This is the lower of two parallel plates, 24 mm apart, that form the hub of a six-rotor camera drone; each arm lifts up to 22 N at 365 mm from the centre, and each leg pushes up with 121 N in a hard landing. From the centre (x right as seen from the front, y rearward, mm), M3 screws hold arm pivots at (±25, ±43.3), arm-catch posts at (±41.7, ±98.3), (±33.9, ±102.8), (±96, ±30.3) and (±96, ±21.3), side-arm clamps at (±41, ±11.5) and (±107, ±11.5), leg units at (±51.9, 6.3), (±53.1, −7.6), (±85.3, 9.2) and (±86.5, −4.7), rail hangers at (±46, ±52) and (±58, ±52), and a power board at (±15.25, ±15.25). A video sender, 32 x 22 mm, is taped underneath with its middle at (−62, −75). Cable ties 2.5 mm wide pass at (±10.5, ±78.2) and (±27, ±68.7), motor leads near (±71, 29) and servo leads near (±5, −87), on 300 craft a year.

The plate has to tie many fittings together in one plane and weigh little. I rout it from 2 mm G10 laminate. Posts and clamps tie it to the other plate, which shares each arm's load.

The outline follows the outermost screws, except that it runs out beyond them to corners near (±83, ±86), one of which carries the video sender. It measures 224 x 228 mm. Every screw and tie hole is 3.2 mm, so one drill size serves them all.

The rear pair of side windows passes the motor leads, and the front window passes the servo leads. All four side windows have 5.5 mm corners, because the front and rear arms bend the plate there and a tight corner would raise the stress. Four smaller windows near the rim take out weight. Their corners are 2 mm, which a routing cutter can follow. There is also a 24 mm hole at the centre.

CAD program (FreeCAD, mm):

```python
"""Lower plate."""

import math
import FreeCAD as App
import Part
from FreeCAD import Vector

CLEAR = {2: 2.2, 2.5: 2.7, 3: 3.2}  # clearance drills
PLATE = 2
CORNER = 2  # least inside radius of routed and milled outlines
HUB_QUARTER = [(112, 25), (105, 35), (103, 52), (87, 68), (88, 79), (83, 86), (32, 114), (22, 112), (16, 105)]
LOWER_SIDE_WINDOW = [(64, 24), (84, 24), (84, 37), (64, 37)]
WINDOW_CORNER = 5.5  # wide, where the front and rear arms bend the plates
RIM_WINDOW = [(73, 46), (86, 46), (86, 54), (76, 64), (73, 62)]
LOWER_END_WINDOW = [(-5, 79), (5, 79), (13, 96), (-13, 96)]
CENTRE_HOLE = 24
FOLD, PIVOT_R = 60, 50
PIVOT_X, PIVOT_Y = PIVOT_R * math.cos(math.radians(FOLD)), PIVOT_R * math.sin(math.radians(FOLD))
CLAMP_X = (41, 107)
CLAMP_BOLT = 11.5
CLIP_OPEN_R, CLIP_FOLDED_X = 106, 96
CLIP_POSTS = (13, 22)
TOE = 5
HIP_X = 60
BLOCK_TOP_SCREWS = ((-7.5, 26), 7)
RAIL_X = 60
HANGER_Y = 52
HANGER_SCREWS = (-14, -2)
PDB_HOLES = 30.5
ESC, ESC_AT, TIE = (34, 18, 7), (73, 20.5), (2.5, 1)  # between the plates: along the arm, beside it


def polar(r, angle):
    return r * math.cos(math.radians(angle)), r * math.sin(math.radians(angle))


def turned(point, angle):
    x, y = polar(1, angle)
    return point[0] * x - point[1] * y, point[0] * y + point[1] * x


def four(x, y):
    return [(x, y), (-x, y), (-x, -y), (x, -y)]


BLOCK_SPOTS = [(x, side * BLOCK_TOP_SCREWS[1]) for x in BLOCK_TOP_SCREWS[0] for side in (1, -1)]
PIVOT_SPOTS = four(PIVOT_X, PIVOT_Y)
OPEN_CLIP_SPOTS = [spot for u in CLIP_POSTS for spot in four(*turned((CLIP_OPEN_R, u), FOLD))]
FOLDED_CLIP_SPOTS = [spot for u in CLIP_POSTS for spot in four(CLIP_FOLDED_X, PIVOT_Y - u)]
CLAMP_SPOTS = [spot for x in CLAMP_X for spot in four(x, CLAMP_BOLT)]
GEAR_SPOTS = [(side * (HIP_X + x), y) for side in (1, -1) for x, y in (turned(spot, TOE) for spot in BLOCK_SPOTS)]
HANGER_SPOTS = [spot for x in HANGER_SCREWS for spot in four(RAIL_X + x, HANGER_Y)]
PDB_SPOTS = four(PDB_HOLES / 2, PDB_HOLES / 2)
TIE_REACH = (ESC[1] + TIE[1]) / 2
TIE_SPOTS = [spot for side in (1, -1) for spot in four(*turned((ESC_AT[0], ESC_AT[1] + side * TIE_REACH), FOLD))]


def holes(spots, d):
    """Cylinders that cut round holes through the plate."""
    return [Part.makeCylinder(d / 2, PLATE, Vector(x, y, -PLATE / 2)) for x, y in spots]


def rounded(points, radius=CORNER):
    corners = [Vector(x, y, 0) for x, y in points]
    arcs = []
    for i, corner in enumerate(corners):
        back = (corners[i - 1] - corner).normalize()
        ahead = (corners[(i + 1) % len(corners)] - corner).normalize()
        half = back.getAngle(ahead) / 2
        setback = radius / math.tan(half)
        middle = (back + ahead).normalize() * (radius / math.sin(half) - radius)
        arcs.append((corner + back * setback, corner + middle, corner + ahead * setback))
    edges = []
    for i, arc in enumerate(arcs):
        edges.append(Part.Arc(*arc).toShape())
        edges.append(Part.LineSegment(arc[2], arcs[(i + 1) % len(arcs)][0]).toShape())
    return Part.Face(Part.Wire(edges))


def flat(outline, thickness=PLATE):
    return outline.translated(Vector(0, 0, -thickness / 2)).extrude(Vector(0, 0, thickness))


def centre_plate(side_windows, end_windows, screws):
    left = [(-x, y) for x, y in HUB_QUARTER[::-1]]
    plate = flat(rounded(HUB_QUARTER + left + [(-x, -y) for x, y in HUB_QUARTER + left], 3))
    cuts = []
    for sx, sy in four(1, 1):
        for window, radius in side_windows:
            cuts.append(flat(rounded([(sx * x, sy * y) for x, y in window][:: sx * sy], radius)))
    for window in end_windows:
        cuts.append(flat(rounded(window)))
    cuts += holes([(0, 0)], CENTRE_HOLE)
    cuts += holes(PIVOT_SPOTS + OPEN_CLIP_SPOTS + FOLDED_CLIP_SPOTS + CLAMP_SPOTS + screws, CLEAR[3])
    return plate.cut(cuts)


ends = LOWER_END_WINDOW, [(-x, -y) for x, y in LOWER_END_WINDOW]

result = centre_plate([(LOWER_SIDE_WINDOW, WINDOW_CORNER), (RIM_WINDOW, CORNER)], ends, GEAR_SPOTS + HANGER_SPOTS + PDB_SPOTS + TIE_SPOTS)
Part.show(result)
```
